Under the head of a floor-standing bandsaw, an operator reaches up and turns this handwheel to tension the band, which at full force takes about 9 N·m (6,800 N x 7.35 mm x 0.18 for an M16 screw). It sits on the screw's lower end, which points straight down: below a 16 mm shoulder, the datum, the shaft is 13.96 mm thick and 28 mm long, with a flat 6 mm from its axis that starts 2 mm down. The head's sheet-metal floor is 14.5 mm above the shoulder at the axis and slopes to 10 mm above it at 100 mm to the left, so fingers need room beneath it. There is free space for 150 mm around the shaft, except behind it, where the grip of the tension release lever swings past 120 mm from the axis. 500 saws are built a year.

Two things shape the wheel: the torque asks for a large rim, and the floor close above asks for a low one. At 200 mm across, the rim's middle runs at a radius of 90 mm, so full tension takes 9 N·m / 0.09 m = 100 N. Its edge, 100 mm from the axis, stays 20 mm clear of the release lever's grip.

The wheel is dished, with its rim 39 mm below the hub's upper face. The 20 mm thick rim then has its top 29 mm below the shoulder, which leaves 39 mm for the fingers even where the floor is lowest. A flat wheel would have them scraping on the sheet.

The hub is 52 mm across and 28 mm high, bored 14 mm. An M6 set screw, 11 mm down, presses on the shaft's flat and carries the torque. Three spokes join hub and rim.

A dished wheel with a round rim would be mostly waste if cut from solid. At 500 a year a sand pattern pays, where a die would not. A356 casts well and keeps the wheel light. The rim is polished for the hand, the rest painted.

The part in build123d (millimetres):

```python
"""Tension handwheel."""

from math import acos, cos, radians, sin, tan
from build123d import *

TENSION_WHEEL = (200, 52, 14, 39, 20)
HANDWHEEL_HUB = 26
HANDWHEEL_SCREW = 11
GRIP_IN = 7
ADD = Mode.ADD
CUT = Mode.SUBTRACT
RIGHT = (1, 0, 0)
BACK = (0, 1, 0)
UP = (0, 0, 1)
ALONG = {"x": RIGHT, "y": BACK, "z": UP}
CENTRE = [(0, 0)]


def polar(r, angle, centre=(0, 0)):
    return centre[0] + r * cos(radians(angle)), centre[1] + r * sin(radians(angle))


def across(axis, at):
    return {"x": Plane.YZ.offset(at), "y": Plane.XZ.offset(-at), "z": Plane.XY.offset(at)}[axis]


def outline(points):
    """A face through corners (u, v), rounded corners (u, v, radius) and middles of arcs (u, v, "arc")."""
    path = []
    for before, point, after in zip([points[-1], *points], points, [*points[1:], points[0]]):
        p, r = Vector(point[:2]), point[2] if len(point) > 2 else 0
        if r == "arc" or not r:
            path.append((p, bool(r)))
            continue
        a, b = (Vector(before[:2]) - p).normalized(), (Vector(after[:2]) - p).normalized()
        half = acos(a.dot(b)) / 2
        path += [(p + a * (r / tan(half)), False), (p + (a + b).normalized() * (r / sin(half) - r), True), (p + b * (r / tan(half)), False)]
    edges = []
    for (p, middle), (q, arc), (s, _) in zip(path, path[1:] + path[:1], path[2:] + path[:2]):
        if arc:
            edges.append(Edge.make_three_point_arc(p, q, s))
        elif not middle and (q - p).length > 1e-6:
            edges.append(Edge.make_line(p, q))
    face = Face(Wire(edges))
    return face if face.normal_at().Z > 0 else -face


def boss(axis, places, d, span, mode=ADD):
    with BuildSketch(across(axis, min(span))) as sketch:
        with Locations(*places):
            Circle(d / 2)
    extrude(sketch.sketch, amount=abs(span[1] - span[0]), dir=ALONG[axis], mode=mode)


def drill(axis, places, d, span):
    boss(axis, places, d, span, CUT)


def turned(profile, mode=ADD):
    """Revolves a half section (radius, z) about z."""
    with BuildSketch(Plane.XZ) as sketch:
        add(outline(profile))
    revolve(sketch.sketch, Axis.Z, mode=mode)


def handwheel_casting(d, hub, bore, dish, rim, grip=0):
    """Dished, with three spokes and stock on the hub's face; it parts on the rim's middle."""
    r, seat = (d - rim) / 2, max(grip + 1, rim / 2)
    opening = [polar(hub / 2 + 3, 60), polar(r - rim / 2 - 2, 10), polar((r - rim / 2 - 2) * 1.1, 44), polar((r - rim / 2 - 2) * 1.1, 76), polar(r - rim / 2 - 2, 110)]
    with BuildPart() as wheel:
        turned([(0, -2), (hub / 2, -2, 1), (hub / 2 + 0.5, HANDWHEEL_HUB - 6, 3), (r, dish - 3.5), (r, dish + 3.5), (hub / 2, HANDWHEEL_HUB + 2), (0, HANDWHEEL_HUB + 2)])
        with BuildSketch():
            with PolarLocations(0, 3):
                add(outline([(*p, size * d) for p, size in zip(opening, (0.12, 0.04, 0.25, 0.25, 0.04))]))
        extrude(amount=dish + rim, mode=CUT)
        if grip:
            with Locations((r - GRIP_IN, 0, dish - 4)):
                Cone(seat + 0.5, seat, rim / 2 + 5, align=(Align.CENTER, Align.CENTER, Align.MIN))
        with Locations((0, 0, dish)):
            Torus(r, rim / 2, rotation=(180, 0, 60))
    return wheel.part


def make_handwheel(d, hub, bore, dish, rim, grip=0):
    """From the hub's upper face, which meets the screw's shoulder; +z points down."""
    with BuildPart() as wheel:
        add(handwheel_casting(d, hub, bore, dish, rim, grip))
        split(bisect_by=Plane.XY)
        if grip:
            with Locations(((d - rim) / 2 - GRIP_IN, 0, dish)):
                Cylinder(grip / 2, 2 * rim, rotation=(0, 0, 90), mode=CUT)
        drill("z", CENTRE, bore, (0, dish))
        drill("x", [(0, HANDWHEEL_SCREW)], 6, (0, hub / 2 + 1))
    return wheel.part


result = make_handwheel(*TENSION_WHEEL)
```
